Needed: 8 a year of the main side of a robot's knee, which carries a belt pulley and also sets the belt's tension. The knee axis is the origin, x points to the foot and z outward from the thigh's middle. The thigh ends at x = -26, with flat sides at z = ±14; its end is 64 mm wide and solid beyond y = ±27.5. A block sliding ±1.2 mm inside it has M3 threads at x = -32, y = ±5 and ±15, and 3 mm dowels at y = ±10. The pulley's 35 × 47 × 7 mm bearing lies at z = 13 to 20, and the shin turns beyond z = 22. The 21 mm wide belt runs centrally, its outer faces at y = ±24.8, and pulls the joint toward the hip with 1400 N. A second side plate stands opposite, with its inner face at z = -14. The tension must stay set under shock.

The joint has to be pushed away from the thigh by 1400 N and then held there. I put two posts on the plate, beside the belt, each threaded M3 along the thigh. A jack screw in each presses on the thigh's end with 700 N and stays in as a stop.

The posts are 12 × 6 mm and 28 mm high, so they also space the opposite plate, with an M3 thread in each post's free end for it. Their inner faces stand 1.2 mm from the belt. Taken as a beam held at both ends, a post sees 700 N × 28 mm / 4 = 4.9 N m; on 72 mm³ at the screw hole that is 68 MPa. Milling posts and plate in one piece from 7075-T6 avoids a joint there.

The plate is 4 mm thick, with a 53 mm boss to z = 21.4, leaving 0.6 mm to the shin. The 47.02 mm seat lets the outer ring slide, behind a 44 mm opening.

The model, in build123d:

```python
"""Knee plate. Its two posts close the fork's sides and carry the jack screws."""

from collections import namedtuple
from math import acos, atan2, cos, degrees, hypot, radians, sin
from build123d import *

HIP_HALF = 70  # middle of the thigh to the back of a hip drive
THIGH = 385
PITCH = {2: 0.4, 2.5: 0.45, 3: 0.5, 4: 0.7, 5: 0.8, 12: 1.75}
CLEAR = {2: 2.4, 2.5: 2.9, 3: 3.4, 4: 4.5}
LEAD_IN = 0.3
DOWEL_SLIP = 3.02
B6700, B6703, B6705, B6707, B6801, B6807, B6001 = (10, 15, 4), (17, 23, 4), (25, 32, 4), (35, 44, 5), (12, 21, 5), (35, 47, 7), (12, 28, 8)
LIP = {B6700: 13, B6703: 21, B6705: 30, B6707: 41, B6801: 17, B6807: 44, B6001: 24}
PRESS, RING_SLIP = 0.01, 0.02  # one ring of each bearing is pressed lightly and the other slides, so that it keeps its play and no press goes through its balls
SEAT = {size: size[1] - PRESS for size in LIP}
SLIP_SEAT = {size: size[1] + RING_SLIP for size in LIP}
DRIVE_LENGTH = 48
END_PLAY = 0.1
TUBE_THICK = 28
TUBE_X = (78, 347)
SIDE_IN, SIDE_OUT, SIDE_BOSS = TUBE_THICK / 2, 18, 21.4
HUB_FACE, HUB_BEARING_Z = HIP_HALF - DRIVE_LENGTH, 13
ROOT_D, KNEE_D = 60, 58
End = namedtuple("End", "head half core rows screws dowels")
ROOT_END = End(24, 29, 14.5, (6, 18), (-11, 0, 11), (-5.5, 5.5))
KNEE_END = End(12, 32, 19, (6,), (-15, -5, 5, 15), (-10, 10))
KNEE_SLIDE = 1.2
JACK_X = (-24, -12)
JACK_WIDE = 6
JACK_Y = KNEE_END.half - JACK_WIDE / 2
JACK_POSTS = [(sum(JACK_X) / 2, side * JACK_Y) for side in (-1, 1)]
ADD, CUT = Mode.ADD, Mode.SUBTRACT
UP = (Align.CENTER, Align.CENTER, Align.MIN)


def polar(r, angle):
    return r * cos(radians(angle)), r * sin(radians(angle))


def disc(d, z0, z1, mode=ADD):
    """A cylinder between two heights, at each of the current places."""
    with Locations((0, 0, min(z0, z1))):
        Cylinder(d / 2, abs(z1 - z0), align=UP, mode=mode)


def slab(x, y, z, mode=ADD):
    """A box between pairs of coordinates."""
    with Locations((sum(x) / 2, sum(y) / 2, min(z))):
        Box(abs(x[1] - x[0]), abs(y[1] - y[0]), abs(z[1] - z[0]), align=UP, mode=mode)


def raise_(sketch, z0, z1, mode=ADD):
    extrude(Pos(0, 0, z0) * sketch, amount=z1 - z0, dir=(0, 0, 1), mode=mode)


def tapped(size, z, depth):
    """A blind thread from the face at z, upward if depth is positive, with its core hole beyond."""
    disc(size, z, z + depth, CUT)
    disc(size - PITCH[size], z, z + depth + 2 * PITCH[size] * (1 if depth > 0 else -1), CUT)


def lead_in(part, *rims, size=LEAD_IN):
    """Chamfers the round edges given as (diameter, height)."""
    edges = [e for e in part.edges().filter_by(GeomType.CIRCLE) for d, z in rims
             if abs(2 * e.radius - d) < 0.004 and abs(e.arc_center.Z - z) < 0.004 and abs(e.normal().Z) > 0.999]
    chamfer(edges, size)


def round_corners(sketch, inside, outside):
    """Rounds the sharp corners of the sketch that is being built, with one radius for inside corners and one for outside ones."""
    for radius, hollow in ((inside, True), (outside, False)):
        found = []
        for face in sketch.sketch_local.faces():
            for v in face.vertices():
                at = Vector(v)
                ways = [e.tangent_at(0) if (e.position_at(0) - at).length < 1e-4 else -e.tangent_at(1) for e in face.edges()
                        if min((e.position_at(t) - at).length for t in (0, 1)) < 1e-4]
                if len(ways) == 2 and ways[0].dot(ways[1]) > -0.999 and face.is_inside(at + (ways[0] + ways[1]).normalized() * 0.05) != hollow:
                    found.append(v)
        if radius and found:
            fillet(found, radius)


def end_holes(end, at=0, toward=-1):
    """The places of screws and of dowels at a tube's end, which lies at x = at and opens that way."""
    return [(at + toward * x, y) for x in end.rows for y in end.screws], [(at + toward * end.rows[0], y) for y in end.dowels]


def side_plate(end, way):
    """A plate round a joint that reaches over the collar at that end of the tube, on the side way, with its screw and dowel holes."""
    if end is ROOT_END:
        r, toward, at, edge, shoulder = ROOT_D / 2, -1, TUBE_X[0], TUBE_X[0], TUBE_X[0] - end.head
    else:
        r, toward, at, edge, shoulder = KNEE_D / 2, 1, TUBE_X[1] - THIGH, TUBE_X[1] - THIGH + KNEE_SLIDE, 0
    touch = polar(r, degrees(atan2(end.half, shoulder) - toward * acos(r / hypot(shoulder, end.half))))
    with BuildSketch() as s:
        with BuildLine():
            Polyline(touch, (shoulder, end.half), (edge, end.half), (edge, -end.half), (shoulder, -end.half), (touch[0], -touch[1]))
            ThreePointArc(touch, (toward * r, 0), (touch[0], -touch[1]))
        make_face()
        round_corners(s, 0, 1.5)
    z, (screws, dowels) = sorted((way * SIDE_IN, way * SIDE_OUT)), end_holes(end, at, toward)
    raise_(s.sketch, *z)
    with Locations(*screws):
        disc(CLEAR[3], *z, CUT)
    with Locations(*dowels):
        disc(DOWEL_SLIP, *z, CUT)


def side_bearing(p, size, way):
    """The seat of a pulley's bearing. The one on its hub slides into the plate, the one on its stub is pressed in."""
    seat, start = (SLIP_SEAT[size], HUB_BEARING_Z) if size == B6807 else (SEAT[size], SIDE_IN)
    disc(seat, way * SIDE_IN, way * (start + size[2] + END_PLAY), CUT)
    disc(LIP[size], way * SIDE_IN, way * (HUB_FACE + 2), CUT)
    lead_in(p, (seat, way * SIDE_IN))


with BuildPart() as p:
    side_plate(KNEE_END, 1)
    disc(B6807[1] + 6, SIDE_OUT, SIDE_BOSS)
    side_bearing(p, B6807, 1)
    for _, y in JACK_POSTS:
        slab(JACK_X, (y - JACK_WIDE / 2, y + JACK_WIDE / 2), (-SIDE_IN, SIDE_IN))
    with Locations(*JACK_POSTS):
        tapped(3, -SIDE_IN, 7.5)
    with Locations(Plane.YZ), Locations((-JACK_Y, 0), (JACK_Y, 0)):
        disc(3, *JACK_X, CUT)

result = p.part
```
